A spraying drone's electronics, 0.3 kg in all, are stuck with foam tape on one removable carrier that stands on four posts under its front cover, with their leads coming up from below. From the centre of the flight controller (46 mm wide, 72 mm long), the posts, for 2.9 mm screws, are 72 mm aside and 59 mm ahead, and 40 mm aside and 59 mm behind; the receiver (46 x 50) sits 72 mm right, as seen from the front, and 23 ahead, two units of 40 x 48 sit 72 mm to each side and 33 behind, and a satellite stand 28 mm across sits 52 mm ahead. A wall stands 71 mm behind the centre, and 2,000 are needed a year.

Foam tape wants a flat, smooth face, and the leads need a short way up beside the flight controller. A flat plate of 2 mm aluminium gives both, and at about 140 g it is stiff enough to carry 0.3 kg on four screws.

The units' outer edges set the outline. They reach 95 mm aside and 66 mm ahead, so the plate is 196 x 136 mm with 8 mm corners, and it stops 3 mm short of the wall behind.

Between the flight controller and the receiver there is a gap of 26 mm. A slot of 16 x 34 mm lies in it, and a like one on the other side, so that leads rise next to the units they serve. Their corners are rounded.

Laser cutting suits 2,000 flat plates a year. Tumbling takes the burr off the slots, where leads would chafe, and paint follows.

The part in build123d (millimetres):

```python
"""Avionics deck. The flight controller's centre is at x = 0, y = -245; -y is ahead, +x is right as seen from the front, and the plate's underside lies on z = 0."""

import math
from build123d import *

DRAFT = 1
CLEAR = {3: 3.4, 4: 4.5, 5: 5.3, 6: 6.2}
DECK_T = 2
DECK_SIZE = (196, 136)
DECK_Y = -245
DECK_POSTS = [(s * x, y) for x, y in ((72, -304), (40, -186)) for s in (1, -1)]
ADD = Mode.ADD
CUT = Mode.SUBTRACT
CENTRE = ((0, 0),)


def lean(height, angle=DRAFT):
    return abs(height) * math.tan(math.radians(angle))


def pegs(d, z0, z1, spots=CENTRE, draft=0, at=Plane.XY, mode=ADD):
    """Round bosses or holes, d across at z0, which narrow toward z1 by the draft."""
    radii = [d / 2, d / 2 - lean(z1 - z0, draft)][:: 1 if z1 > z0 else -1]
    with Locations(*[at.location * Pos(x, y, (z0 + z1) / 2) for x, y in spots]):
        if draft:
            Cone(*radii, abs(z1 - z0), mode=mode)
        else:
            Cylinder(d / 2, abs(z1 - z0), mode=mode)


def pad(outline, z0, z1, draft=0, corner=0, at=Plane.XY, mode=ADD):
    """An outline at z0, extruded to z1; it narrows that way by the draft."""
    sections = []
    for z, inset in ((z0, 0), (z1, lean(z1 - z0, draft)))[: 2 if draft else 1]:
        with BuildSketch(at.offset(z)) as section:
            Polygon(*grown(outline, -inset), align=None)
            if corner:
                fillet(section.vertices(), corner - inset)
        sections.append(section.sketch)
    if draft:
        loft(sections, ruled=True, mode=mode)
    else:
        extrude(sections[0], z1 - z0, dir=at.z_dir, mode=mode)


def grown(outline, by):
    """The outline with every side moved outward."""
    corners = [Vector(corner) for corner in outline]
    sense = math.copysign(1, sum(a.cross(b).Z for a, b in zip(corners, corners[1:] + corners[:1])))
    normals = [(b - a).normalized().cross(Vector(0, 0, sense)) for a, b in zip(corners, corners[1:] + corners[:1])]
    return [tuple(corner + (m + n) * (by / (1 + m.dot(n))))[:2] for corner, m, n in zip(corners, normals[-1:] + normals, normals)]


def box(x0, x1, y0, y1):
    return [(x0, y0), (x1, y0), (x1, y1), (x0, y1)]


def oblong(width, depth, x=0, y=0):
    return box(x - width / 2, x + width / 2, y - depth / 2, y + depth / 2)


DECK_SLOTS = [(x, DECK_Y) for x in (-34, 34)]
DECK_SLOT, SLOT_CORNER, DECK_CORNER = (16, 34), 6, 8

with BuildPart() as part:
    pad(oblong(*DECK_SIZE, 0, DECK_Y), 0, DECK_T, corner=DECK_CORNER)
    for x, y in DECK_SLOTS:
        pad(oblong(*DECK_SLOT, x, y), 0, DECK_T, corner=SLOT_CORNER, mode=CUT)
    pegs(CLEAR[3], 0, DECK_T, DECK_POSTS, mode=CUT)

result = part.part
```
